Please design the cover over the main circuit board on a small robot's back. Depths are from the trunk's rear plate, heights from the hip axes, widths from the middle (left positive).

- Board: 94 mm wide, heights 35 to 85, outer face at depth 6.6.
- Four M2-threaded posts end at depth 26.6, at widths ±44, heights 51 and 81.
- Reached from below: USB plug body 11 x 9 mm at width 15.5, depth 8.6; switch knob 3 mm square, sliding 3 mm, at width 1, depth 9.4, its tip at height 27.2; charging plug, 11 mm across, at width -13, depth 12.6.
- Lead plugs, 10 mm wide, point down at widths ±29.5 and ±41, depth 9.2.
- Six more leads plug in along the board's upper edge and leave upward; their sockets reach depth 12.
- A radio receiver, 38 x 17 mm, is held on the outside by a 24 x 11 mm tape, with its aerial in the open.
- Arms turn from 61 mm either side.

300 a year, indoors. It must come off with a screwdriver.

Everything the user touches faces down, so the cover needs a floor with ports as well as a face and sides. I cut it from 1.2 mm 5052-H32 and bend it; the ports come with the outline.

The face sits on the four posts. The floor's inner face is at height 34.2, 0.8 mm under the board. Its windows are 12 x 10 mm for USB, 8 x 5 for the knob and 12 x 13 for the charger. Two arches, 23.5 mm wide and open toward the trunk, pass the lead plugs with 1 mm at each side, so the cover comes off with the leads plugged in. That leaves 2 mm of metal between the USB window and the arch beside it. Arches with 2 mm at each side of the plugs would leave only 1.0 mm there, less than the sheet's thickness, and a plug pushed in askew could bend it.

The knob reaches 7 mm below the floor's inner face. The cover therefore goes on 8 mm low and is then lifted over it.

A tongue at the top bends inward into a shelf 32 mm wide with 11.6 mm of flat, enough for the tape. The receiver overhangs it at one end, which puts the aerial beyond the shelf. The sides fold at 45° twice and end 0.4 mm off the trunk.

The part in build123d (millimetres):

```python
"""Back cover. Zero is midway between the hip axes, in the middle of the trunk's depth; x runs to the left, y to the rear, z up.
The rear plate's outer face, the brief's depth zero, is at y = 21.2. USB_X, SWITCH_X and CHARGE_X count to the right."""

import math
from build123d import *

T = 1.2
BEND_R = 1.2
SETBACK = T + BEND_R
M2_CLEAR = 2.2
CORNER_R = 1
CASE_TOP, CASE_BACK = 19, -21
CASE_H = CASE_TOP - CASE_BACK
PLATE_Y = CASE_H / 2
SHIELD_SIDE = 58
SHIELD_TOP = 91.5
SHIELD_GAP = 0.4
SHIELD_SKIRT = 35.5
COVER_HALF, COVER_BOTTOM = 50, 33  # the back cover
ARCH_DEPTH, ARCH_R = 17, 5
SHELF, SHELF_DEPTH = (-22, 10), 14  # the cover's top flange, for the receiver, whose aerial reaches beyond it
BOARD_T = 1.6
MAIN_Z = 35
MAIN_LIFT = 5
MAIN_HOLES = [(s * 44, y) for s in (-1, 1) for y in (16, 46)]
COVER_PILLAR = 20
COVER_DEPTH = MAIN_LIFT + BOARD_T + COVER_PILLAR
USB_X, SWITCH_X, CHARGE_X = -15.5, -1, 13
LEG_X = {"knee": 29.5, "hip": 41}  # along the lower edge, on each side
SLIDE = (12.6, 6.6, 5.6)
SLIDE_KNOB = (3, 8)
SLIDE_TRAVEL = 3


def fold(flat, start, end, angle=90):
    """Bends the sheet that lies on a plane along its edge from start to end, with the metal on the left, up for a positive angle.
    Gives the flange's plane: zero in the middle of the edge where the bend ends, y out along the flange."""
    a, b = flat.from_local_coords(start), flat.from_local_coords(end)
    middle, along, up = (a + b) / 2, (a - b).normalized(), flat.z_dir
    pivot = Axis(middle + up * (SETBACK if angle > 0 else -BEND_R), along if angle > 0 else -along)
    edge = Face(Wire.make_polygon([a, b, b + up * T, a + up * T]))
    add(Solid.revolve(edge, abs(angle), pivot))
    centre = pivot.position + (middle - pivot.position).rotate(pivot.located(Pos(-pivot.position)), abs(angle))
    return Plane(centre, x_dir=along, z_dir=up.rotate(Axis((0, 0, 0), along), angle))


def outline(*points):
    """A face from its corners, whichever way round they run."""
    twice_area = sum(a[0] * b[1] - a[1] * b[0] for a, b in zip(points, points[1:] + points[:1]))
    return Face(Wire.make_polygon(points if twice_area > 0 else points[::-1]))


def span(x0, x1, y0, y1):
    return outline((x0, y0), (x1, y0), (x1, y1), (x0, y1))


def holes(places, d=M2_CLEAR):
    with Locations(*places):
        Circle(d / 2, mode=Mode.SUBTRACT)


def flange(plane, width, height):
    """A plain flange with its two free corners rounded."""
    with BuildSketch(plane) as tab:
        Rectangle(width, height, align=(Align.CENTER, Align.MIN))
        fillet(tab.vertices().group_by(Axis.Y)[-1], CORNER_R)
    extrude(tab.sketch, amount=T)


def both_sides(points):
    return [(s * x, z) for s in (-1, 1) for x, z in points]


MAIN_SCREWS = [(x, MAIN_Z + y) for x, y in MAIN_HOLES]


def facets(face, half, depth, bottom):
    """A cover's two sides: a facet at 45 degrees, then a flange square to the trunk plate. bottom: the lower edge at the face and at the flange."""
    eighth = SETBACK * math.tan(math.radians(22.5))
    slant = (SHIELD_SIDE - half) * math.sqrt(2) - 2 * eighth
    reach = depth + T - (SHIELD_SIDE - half) - eighth - SHIELD_GAP
    middle = (SHIELD_TOP + bottom[0]) / 2
    for s in (-1, 1):
        facet = fold(face, *[(s * (half - eighth), z) for z in (bottom[0], SHIELD_TOP)[::s]], 45)
        far = [(s * (middle - z), slant) for z in (bottom[1], SHIELD_TOP)]
        with BuildSketch(facet) as sketch:
            add(outline((s * (middle - SHIELD_TOP), 0), (s * (middle - bottom[0]), 0), *far))
        extrude(sketch.sketch, amount=T)
        flange(fold(facet, *far[::s], 45), SHIELD_TOP - bottom[1], reach)
    return half - eighth


PORTS = [(USB_X, 2, 12, 10), (SWITCH_X, SLIDE[2] / 2, SLIDE_KNOB[0] + SLIDE_TRAVEL + 2, SLIDE_KNOB[0] + 2), (CHARGE_X, 6, 12, 13)]
ARCH_X, ARCH_W = (LEG_X["hip"] + LEG_X["knee"]) / 2, LEG_X["hip"] - LEG_X["knee"] + 12  # 1 beside the lead plugs, 2 of metal beside the USB window
COVER_BACK = PLATE_Y + COVER_DEPTH + 2 * T

face = Plane.XZ.offset(-COVER_BACK)
edge, foot, deep = COVER_BOTTOM + SETBACK, PLATE_Y + T + SHIELD_GAP, COVER_BACK - SETBACK
with BuildPart() as cover:
    half = facets(face, COVER_HALF, COVER_DEPTH, (SHIELD_SKIRT, SHIELD_SKIRT))
    with BuildSketch(face):
        add(span(-half, half, edge, SHIELD_TOP))
        add(span(*SHELF, SHIELD_TOP - SETBACK, SHIELD_TOP), mode=Mode.SUBTRACT)
        with Locations((SHELF[0] - T / 2, SHIELD_TOP), (SHELF[1] + T / 2, SHIELD_TOP)):  # reliefs
            Rectangle(T, 2 * (SETBACK + T), mode=Mode.SUBTRACT)
        holes(MAIN_SCREWS)
    extrude(amount=T)
    flange(fold(face, (SHELF[1], SHIELD_TOP - SETBACK), (SHELF[0], SHIELD_TOP - SETBACK)), SHELF[1] - SHELF[0], SHELF_DEPTH - SETBACK)
    fold(face, (-half + T, edge), (half - T, edge))
    with BuildSketch(Plane.XY.offset(COVER_BOTTOM)) as floor:
        side = [(SHIELD_SIDE, foot), (SHIELD_SIDE, COVER_BACK - SHIELD_SIDE + COVER_HALF), (COVER_HALF + SETBACK, deep)]
        add(outline(*side, *[(-x, y) for x, y in side[::-1]]))
        with Locations(*both_sides([(ARCH_X, foot)])):
            RectangleRounded(ARCH_W, 2 * ARCH_DEPTH, ARCH_R, mode=Mode.SUBTRACT)
        fillet(floor.vertices().group_by(Axis.Y)[0], CORNER_R)
        for x, above, width, height in PORTS:
            with Locations((-x, PLATE_Y + T + MAIN_LIFT + BOARD_T + above)):
                RectangleRounded(width, height, CORNER_R, mode=Mode.SUBTRACT)
    extrude(amount=T)

result = cover.part
```
